The hood closes a controller standing behind and above a 42 mm square motor. Datum: the motor axis on the joint face; heights go up, depths forward.

- Controller base: 42 wide, up to height 69. Two 3 mm dowels at ±9, height 64.5, stand 5 out. M2.5 screws from behind at ±16.5, height 64.5, reach 5 deep. M2 screws from the front at ±17, height 26. A foam gasket let into its joint face stands 0.5 out.
- Motor top: height 21, with a foam seal needing a 0.7 gap. Leads rise through an opening 9 wide, up to depth 6.5.
- Motor plug: 9.5 left, height 36, to depth 5.4; its leads arch to depth 10.5.
- D-sub on the front, height 53.5: flange 30.8 × 12.5, bedded in silicone, two 4-40 posts 25 apart, 5 long; rear shell 19.1 × 10.6.
- Its board: heights 40.3 to 60, 34 wide, rear-facing parts, seated at depth 4.8; M2 screws at ±14.3, height 43.8. Its socket plugs onto the controller's main board; the socket's pins, out to ±9.3 at heights 42 to 44.5, come through to depth 6.2.

IP54; plugging forces by hand. 300 a year.

The leads' arch sets the depth: an 11 mm room plus a 2 mm front wall makes 13 mm. The hood is milled from 6061-T6, hollowed from the open side, then cut from the face for the D-sub, and black anodised.

The room has steps. Ledges at 4.8 mm carry the connector's board, the floor behind the board is at 5.2 mm, and only the lower part, with the plug, its leads and the socket's pins, goes to 11 mm. That leaves metal behind the face for the two 4-40 threads, which are blind so that no water passes.

The top bar is 8.5 mm high and holds the dowel holes and M2.5 threads. Low down, the room narrows to 23 mm to leave bosses for the front screws, whose heads sink 8 mm.

The lower edge is 0.7 mm above the motor. It has a 0.5 mm chamfer at the joint face, so it rides up on the foam as the hood slides on. A notch 11 mm wide and 7 mm deep lets the leads in.

The model, in CadQuery:

```python
"""Controller hood, lying on its joint face: the origin is the brief's datum, y is the height and z the depth."""

import math
import cadquery as cq

LEAD_IN, POCKET_CORNER = 0.4, 2.6
PITCH = {2: 0.4, 2.5: 0.45, 3: 0.5, 6: 1}
CLEAR = {2: 2.4, 2.5: 2.9, 3: 3.4, 6: 6.6}
DOWEL_SLIP_D = 3.02
DOWEL_SLIP_DEPTH = 6
DOWEL_DRILL_D, REAM_ROOM = 2.8, 1
MOTOR_W = 42
REACH = 69
HOOD_T = 13
HOOD_GAP, HOOD_LEAD_IN = 0.7, 0.5  # the hood clears a 42.3 frame, and foam fills the gap
HOOD_SCREW_X = 17
HOOD_SCREW_Y = 26
HOOD_CBORE_D = 4.4
HOOD_CBORE_DEPTH = 8
TOP_SCREW_X = 16.5
TOP_SCREW_Y = 64.5
HOOD_PIN_X = 9
ROOM_X = 17.5
WAIST_X = 11.5
HEAD_Y = 30
ROOM_TOP = 60.5
LEDGE = 7
BOARD_THREAD = 4
BOARD_DRILL = 4.7
NOTCH_W = 11
NOTCH_DEPTH = 7
HOOD_WALL, HOOD_LEDGE, HOOD_ROOM, HOOD_DEEP = 2.5, 4.8, 5.2, 11
HOOD_THREAD, HOOD_DRILL = 6, 7.5
CONNECTOR_BOARD_Y, CONNECTOR_HOLES = 40.3, [(x, 43.8) for x in (-14.3, 14.3)]  # the D-sub's board lies in the hood, and plugs onto the main board
DSUB_Y = 53.5
SHELL_L = 16.9
SHELL_W = 8.4
SHELL_CORNER = 2.5
SHELL_SLOPE = 10
REAR_SHELL_MORE = 1.1
CUTOUT_PLAY = 0.3
POST_PITCH = 25
POST_D = 2.845
POST_THREAD_PITCH = 0.635
POST_THREAD, POST_DRILL = 5.2, 6.2  # blind, so that no water passes
HOOD_HOLES = [(x * HOOD_SCREW_X, HOOD_SCREW_Y) for x in (-1, 1)]
TOP_HOLES = [(x * TOP_SCREW_X, TOP_SCREW_Y) for x in (-1, 1)]
HOOD_PINS = [(x * HOOD_PIN_X, TOP_SCREW_Y) for x in (-1, 1)]
POST_HOLES = [(x * POST_PITCH / 2, DSUB_Y) for x in (-1, 1)]


def bore(body, points, z, d, depth, lead=0.0):
    """A flat-bottomed hole up from height z at each point, with a lead-in."""
    spots = cq.Workplane("XY", origin=(0, 0, z)).pushPoints(points)
    body = body.cut(spots.circle(d / 2).extrude(depth))
    if lead:
        cone = cq.Solid.makeCone(d / 2 + lead, d / 2, lead)
        for x, y in points:
            body = body.cut(cq.Workplane(obj=cone.translate(cq.Vector(x, y, z))))
    return body


def tapped(body, points, z, d, thread, drill):
    """A blind metric thread over its deeper core hole."""
    body = bore(body, points, z, d, thread)
    return bore(body, points, z, d - PITCH[d], drill)


def mirrored(points, corner=0.0):
    """An outline that is symmetric about y, from its right half, with all corners rounded."""
    outline = cq.Sketch().polygon([*points, *[(-x, y) for x, y in reversed(points)], points[0]])
    if corner:
        outline = outline.vertices().fillet(corner).reset()
    return outline


def raised(outline, depth):
    return cq.Workplane("XY").placeSketch(outline).extrude(depth)


def hood_outline():
    return mirrored([(MOTOR_W / 2, MOTOR_W / 2 + HOOD_GAP), (MOTOR_W / 2, REACH)])


def hood_rooms():
    """Depth and outline of each step of the hood's room: the ledges for its board, the floor behind that, and the deep part for the plug, its leads and the socket's pins."""
    foot = [(WAIST_X, MOTOR_W / 2 + HOOD_GAP + HOOD_WALL), (WAIST_X, HEAD_Y), (ROOM_X, HEAD_Y)]
    ledge = [(ROOM_X, CONNECTOR_BOARD_Y), (WAIST_X, CONNECTOR_BOARD_Y)]
    past = CONNECTOR_BOARD_Y + LEDGE
    return [(HOOD_LEDGE, mirrored([*foot, (ROOM_X, ROOM_TOP)], POCKET_CORNER)),
            (HOOD_ROOM, mirrored([*foot, *ledge, (WAIST_X, past), (ROOM_X, past), (ROOM_X, ROOM_TOP)], POCKET_CORNER)),
            (HOOD_DEEP, mirrored([*foot, *ledge, (WAIST_X, past - 1)], POCKET_CORNER))]


def lead_notch():
    return mirrored([(NOTCH_W / 2, MOTOR_W / 2 - POCKET_CORNER), (NOTCH_W / 2, HEAD_Y)])


def d_shape(more=0.0):
    """The D-sub shell's inner outline, wide side down, grown by `more` all round."""
    slope = math.radians(SHELL_SLOPE)
    half, corner = SHELL_W / 2 + more, SHELL_CORNER + more
    bottom = SHELL_L / 2 + more - corner + corner / math.tan(math.pi / 4 - slope / 2)
    return mirrored([(bottom, DSUB_Y - half), (bottom - 2 * half * math.tan(slope), DSUB_Y + half)], corner)


hood = raised(hood_outline(), HOOD_T)
hood = hood.faces("<Y").edges("<Z").chamfer(HOOD_LEAD_IN)  # rides up on the foam on the motor
for depth, room in (*hood_rooms(), (NOTCH_DEPTH, lead_notch())):
    hood = hood.cut(raised(room, depth))
hood = hood.cut(raised(d_shape(REAR_SHELL_MORE + CUTOUT_PLAY), HOOD_T))
hood = tapped(hood, CONNECTOR_HOLES, HOOD_LEDGE, 2, BOARD_THREAD, BOARD_DRILL)
hood = bore(hood, HOOD_PINS, 0, DOWEL_SLIP_D, DOWEL_SLIP_DEPTH, LEAD_IN)
hood = bore(hood, HOOD_PINS, 0, DOWEL_DRILL_D, DOWEL_SLIP_DEPTH + REAM_ROOM)
hood = (
    hood.faces(">Z").workplane(origin=(0, 0, HOOD_T))
    .pushPoints(HOOD_HOLES).cboreHole(CLEAR[2], HOOD_CBORE_D, HOOD_CBORE_DEPTH)
    .faces(">Z").workplane(origin=(0, 0, HOOD_T))
    .pushPoints(POST_HOLES).hole(POST_D, POST_THREAD)
    .faces(">Z").workplane(origin=(0, 0, HOOD_T))
    .pushPoints(POST_HOLES).hole(POST_D - POST_THREAD_PITCH, POST_DRILL)
)
hood = tapped(hood, TOP_HOLES, 0, 2.5, HOOD_THREAD, HOOD_DRILL)

result = hood
```
